Upper end of a robot's camera pedestal: provide a level seat for the head on top of a vertical tube, 92 outside and 84 inside.

The head has a flat round base of 178. Six M5 countersunk screws come down through it on a 163 circle, the first at 38 degrees from straight ahead toward the left, which is +y. Its underside has two blind holes, 4.1 wide and 5 deep, on the crosswise line through the axis, at y = -56 and y = +52. These must bring the head back to its old aim after service.

A cable with a plug 21 across hangs from the middle of the base into the tube. The head weighs some 16 kg, and a camera 131.5 off the axis may be pressed down with 150 N. Outdoor use, painted, but the head is earthed to the pedestal through its seat and screws, which need bare metal. One for each of 60 robots a year.

This is a ring, because the cable needs the middle and the load is small: 20 N m spread over six screws on 163 is about 80 N each.

The outside is 182, so the head's base of 178 is supported right to its edge with 2 to spare. The bore of 84 continues the tube, so the plug passes without a ledge to catch on. The ring sits on the tube's end and is welded there.

At 6.35 thick, less a skim of up to 0.5 after welding, the M5 threads get some seven turns in the plate itself, so nobody has to hold nuts under it. Two reamed 4 mm holes take pressed dowels. Their unequal distances, 56 and 52, stop the head going on back to front.

S235 plate is laser-cut and welded to the tube. Only then is its top skimmed level, and the holes drilled, tapped and reamed, because the weld's heat pulls the ring out of flat. Powder coating comes last, with the seat, threads and dowel holes masked: the head is earthed through bare metal, and a dowel does not press into a coated hole. A film of grease keeps the bare seat from rusting.

CAD program (OpenSCAD, mm):

```openscad
// Pedestal flange.

$fn = 96;

BAR = 6.35;
DOWEL = 4;
PEDESTAL_D = 92;
PEDESTAL_WALL = 4;
PEDESTAL_FLANGE = 182;
FLANGE_PCD = 163;
FLANGE_SCREW = 5;

HEAD_DOWELS = [[0, -56], [0, 52]];

// Places children on a bolt circle.
module ring(d, count, first = 0) {
    for (k = [0 : count - 1])
        rotate(first + k * 360 / count)
            translate([d / 2, 0])
                children();
}

linear_extrude(BAR)
    difference() {
        circle(d = PEDESTAL_FLANGE, $fn = 360);
        circle(d = PEDESTAL_D - 2 * PEDESTAL_WALL, $fn = 360);
        ring(FLANGE_PCD, 6, 38)
            circle(d = FLANGE_SCREW);
        for (p = HEAD_DOWELS)
            translate(p)
                circle(d = DOWEL);
    }
```
